- The pin of a concealed cabinet door hinge. Two hinges per cabinet make 300 a year.
- Datum: top face of the upper door lug, z = 0, measured downward along the upright axis.
- Upper steel lug: 0 to 3 mm, hole 4.2 mm.
- Fixed brass block: 3 to 23 mm, reamed bore 4.0 mm. The pin turns in it.
- Lower steel lug: 24.5 to 27.5 mm, hole 4.2 mm.
- The door's inner faces stand 4.5 mm from the axis on two sides.
- It goes in from above and must not work its way out, yet must come out for repair.
- The upper lug rests on the block, so the door's weight doesn't load the pin lengthwise. Someone leaning on the open door loads the lower hinge sideways with about 440 N.
- Clean room, wiped with diluted isopropanol.

A pin that turns in brass and gets wiped should neither rust nor need a coating that wears off. I choose 303 stainless, which also turns freely from bar.

The shank is 3.95 mm, so it has 0.05 mm play in the reamed bore and turns easily. Under 440 N each lug takes about 220 N. Bent over the block's rim, 3 mm from the middle of the lower lug, the pin sees about 220 x 3 / (π x 3.95³ / 32) = 109 N/mm², which this steel carries.

A head of 6 x 1.5 mm rests on the upper lug. Its 3 mm radius clears the door's inner faces by 1.5 mm.

Below, a standard E-clip holds the pin and comes off with a simple tool. Its groove, 3.2 mm in diameter and 0.65 mm wide, starts 28.2 mm under the head, 0.7 mm past the lower lug. It lies outside the loaded length, so it doesn't weaken the pin. The end has a 0.3 mm chamfer to find the holes.

The model, in build123d:

```python
"""Hinge pin."""

from build123d import *

BLOCK_H = 20
LUG_T = 3
LUG_PLAY = 1.5
PIN_D, PIN_L, PIN_HEAD, PIN_CHAMFER = 3.95, 31, (6, 1.5), 0.3
GROOVE_D, GROOVE_W, GROOVE_Z = 3.2, 0.65, BLOCK_H + 2 * LUG_T + LUG_PLAY + 0.7
UP = (Align.CENTER, Align.CENTER, Align.MIN)
DOWN = (Align.CENTER, Align.CENTER, Align.MAX)

with BuildPart() as part:
    Cylinder(PIN_HEAD[0] / 2, PIN_HEAD[1], align=UP)
    Cylinder(PIN_D / 2, PIN_L, align=DOWN)
    chamfer(part.edges().sort_by(Axis.Z)[0], PIN_CHAMFER)
    with BuildSketch(Plane.XY.offset(-GROOVE_Z)):  # for a DIN 6799 clip
        Circle(PIN_D)
        Circle(GROOVE_D / 2, mode=Mode.SUBTRACT)
    extrude(amount=-GROOVE_W, mode=Mode.SUBTRACT)

result = part.part
```
